- A gas distributor hangs under the roof of a welded stainless vacuum chamber. This part gives its two screws a thread, as the roof is only 6 mm thick and must not be pierced.
- Datum: the roof's underside, on the chamber's centreline, at the front face of the mouth.
- The distributor's block is 30 wide. Its flat top lies 4 below the roof and runs from 6 to 31 behind the datum.
- Its vented M3 screws come from below, 9 to each side of the centreline and 26 behind the datum. They reach 3.3 above the block's top.
- The front weld seam of the roof lies 15 behind the datum; keep 5 clear of it.
- Load: the distributor's 0.15 kg, and knocks when the chamber is wiped.
- Vacuum and oxygen plasma: no trapped air.
- One per chamber, 200 a year.

A blind M3 thread in a 6 mm roof would leave too little metal, and a through hole would leak. A small pad welded under the roof supplies the thread.

It is 316 like the chamber, sawn from flat bar to 30 x 10 x 4. The 4 mm fills the space between roof and block, and gives the screws' 3.3 mm reach more than six turns of M3 at 0.5 pitch. That is ample for 0.15 kg, or 1.5 N.

The 30 mm length matches the block and leaves 6 mm beyond each screw's axis, or 4.5 mm of metal beside its thread. The 10 mm depth puts the pad from 21 to 31 behind the mouth: 6 mm clear of the front seam, and flush with the block's rear. 

Both holes are tapped right through, since the roof closes them. Stitch welds let air out from behind the pad, and the vented screws empty the holes.

The part in FreeCAD (millimetres):

```python
"""Tee pad. Stitch-welded under the roof, which is too thin for blind threads, once the front seam is closed.

Drawn upside down: z = 0 is the face on the distributor's block. The origin is midway between the screws, 26 behind the mouth's front face and 4 below the roof.
"""

import FreeCAD as App
import Part
from FreeCAD import Vector

CH_SIZE = 200
GAS_Z = 91
TEE_W = 30
TEE_H = 10
TEE_PAD_D = 10
TEE_PAD_T = (CH_SIZE - TEE_H) / 2 - GAS_Z
TEE_SCREW_PITCH = 18


def bore(shape, places, d, depth):
    """Flat-bottomed holes, each down from its place."""
    return shape.cut([Part.makeCylinder(d / 2, depth, place, Vector(0, 0, -1)) for place in places])


TEE_SCREWS = [Vector(-TEE_SCREW_PITCH / 2, 0, 0), Vector(TEE_SCREW_PITCH / 2, 0, 0)]

part = Part.makeBox(TEE_W, TEE_PAD_D, TEE_PAD_T, Vector(-TEE_W / 2, -TEE_PAD_D / 2, -TEE_PAD_T))
part = bore(part, TEE_SCREWS, 3, TEE_PAD_T)  # M3

result = part
Part.show(result)
```
